- Adds lift high up in a flooded robot body, between a round hull and the outer shell. One goes on each side, fitted sideways before the shell.
- Datum: hull axis.
- Hull tube: 127 mm outside.
- Shell inside: half an ellipse, about 90 mm out at the widest and 97 mm up.
- Length available: 41 mm, between a collar and the shell's upper screw boss.
- Upper rail: 12.7 mm wide, from 64.5 to 69.5 mm radius, 56 degrees above horizontal.
- Lower rail: the same size and radius, 56 degrees below horizontal.
- The shell's lower boss slides in sideways with its top 54 mm below the axis.
- 10 m depth, fresh and sea water.
- 60 a year.

Lift needs volume that doesn't shrink at 0.1 MPa, so this is a rigid closed-cell foam. Routing a 40 mm slab with straight sides needs no mould and leaves 1 mm in the available length.

The outline is half a horseshoe. Its inside matches the tube's 63.5 mm radius for gluing, and its outside stays 0.8 mm off the shell. It is cut to the narrower end's section, so the straight block fits all along.

A notch gives the upper rail's faces 2 mm of room and opens toward the middle; a closed notch would stop the block going on from the side. At the rail's outer lower corner the notch's 5 mm radius leaves 0.75 mm. The lower end stops 51 mm below the axis, 3 mm above the path of the shell's boss. There I cut the thin point blunt; left sharp, it would run into the lower rail, which it now clears by 4 mm. Half a millimetre is left at the centreline for the opposite block.

CAD program (CadQuery, mm):

```python
"""Hull float."""

import math
import cadquery as cq

HULL_Z = 104  # axis of the pressure hull
BODY = ((0, 85, 81, 2, 83, 2), (2, 92, 75, 10, 83, 2), (10, 101, 69, 20, 83, 2), (24, 111, 64, 29, 84, 2), (55, 136, 57, 44, 88, 2),
        (89, 162, 50, 57, 94, 2.1), (109, 173, 46, 63, 97, 2.1), (131, 180, 41, 69, 100, 2.2), (160, 186, 34, 76, 102, 2.2), (200, 191, 25, 82, 103, 2.2),
        (258, 198, 12, 88, 103, 2.1), (320, 203, 4, 92, 103, 2), (380, 204, 1, 93, 102, 2), (440, 203, 0, 92, 101, 2), (510, 196, 4, 88, 100, 2),
        (560, 187, 10, 83, 98, 2.1), (610, 177, 16, 76, 96, 2.2), (655, 167, 22, 70, 94, 2.5), (690, 159, 28, 65, 93, 2.8), (730, 149, 36, 59, 92, 3))
WALL = 3
TUBE_D = 127
RAIL_ANGLES = (56, 124, 236, 304)
RAIL_R = 64.5
RAIL_WIDE = 12.7
RAIL_THICK = 5
FLOAT_GAP = 0.8
FLOAT_CORNER = 5
HULL_FLOATS_X = ((349.5, 389.5), (402.5, 427.5))
HULL_FLOAT_LOW = -51
RAIL_ROOM = 2
RAIL_TOP = RAIL_R + RAIL_THICK


def row(table, at):
    """The sizes of a table at any place, on curves that never overshoot its rows."""
    k = min(max(sum(r[0] <= at for r in table) - 1, 0), len(table) - 2)

    def rate(j, c):
        return (table[j + 1][c] - table[j][c]) / (table[j + 1][0] - table[j][0])

    def slope(j, c):
        if j in (0, len(table) - 1):
            return rate(min(j, len(table) - 2), c)
        before, after, u, v = rate(j - 1, c), rate(j, c), table[j][0] - table[j - 1][0], table[j + 1][0] - table[j][0]
        return 3 * (u + v) / ((2 * v + u) / before + (v + 2 * u) / after) if before * after > 0 else 0

    step = table[k + 1][0] - table[k][0]
    t = (at - table[k][0]) / step
    return [(1 + 2 * t) * (1 - t) ** 2 * table[k][c] + t * (1 - t) ** 2 * step * slope(k, c) + t * t * (3 - 2 * t) * table[k + 1][c] + t * t * (t - 1) * step * slope(k + 1, c)
            for c in range(1, len(table[0]))]


def skin_point(table, x, angle, depth=0):
    """A point so deep under the skin; angle 0 is the left flank, 90 the back."""
    top, bottom, half, mid, power = row(table, x)
    wall = [depth * math.hypot(1, b - a) for a, b in zip(row(table, x - 0.5), row(table, x + 0.5))]
    top, bottom, half = top - wall[0], bottom + wall[1], half - wall[2]
    c, s = math.cos(math.radians(angle)), math.sin(math.radians(angle))
    r = (abs(c) ** power + abs(s) ** power) ** (-1 / power)
    return cq.Vector(x, -half * r * c, mid + (top - mid if s > 0 else mid - bottom) * r * s)


def skin_section(table, x, depth, height):
    """The section at x as a closed curve: X across, Y up from that height."""
    points = [(p.y, p.z - height) for p in (skin_point(table, x, 270 - 15 * k, depth) for k in range(24))]
    return cq.Workplane("XY").spline(points, periodic=True, parameters=list(range(len(points) + 1)), makeWire=True)


def float_section(x, height=HULL_Z):
    return skin_section(BODY, x, WALL + FLOAT_GAP, height)


def rail_notch(length):
    """Round the upper rail, and open toward the middle, so that a float goes on from the side."""
    out, half = RAIL_TOP + RAIL_ROOM, RAIL_WIDE / 2 + RAIL_ROOM
    c, s = math.cos(math.radians(RAIL_ANGLES[0])), math.sin(math.radians(RAIL_ANGLES[0]))
    corners = [(u * c - v * s, u * s + v * c) for u, v in ((RAIL_R - 10, -half), (out, -half), (out, half))]
    corners.append((corners[-1][0] - 28, corners[-1][1]))
    return (
        cq.Workplane("XY")
        .polyline(corners).close()
        .extrude(length)
        .edges("|Z")
        .filter(lambda e: e.Center().x > 20 and e.Center().y > 50)  # the two outer corners
        .fillet(FLOAT_CORNER)
    )


def hull_slab(front, back, low):
    """Half a horseshoe that lies on the hull; it ends at low."""
    length = back - front
    side = cq.Workplane("XY", origin=(0.5, low, 0)).rect(100, 2 * HULL_Z, centered=False).extrude(length)
    bore = cq.Workplane("XY").circle(TUBE_D / 2).extrude(length)
    # a blunt tip, over the way of the shell's lower boss
    tip = cq.Workplane("XY", origin=(0, low, 0)).rect(2 * math.sqrt(TUBE_D ** 2 / 4 - low ** 2) + 18, 40).extrude(length)
    return (
        float_section(min(front, back, key=lambda x: row(BODY, x)[2]))
        .extrude(length)
        .intersect(side)
        .cut(bore)
        .cut(tip)
        .cut(rail_notch(length))
    )


result = hull_slab(*HULL_FLOATS_X[0], HULL_FLOAT_LOW)
```
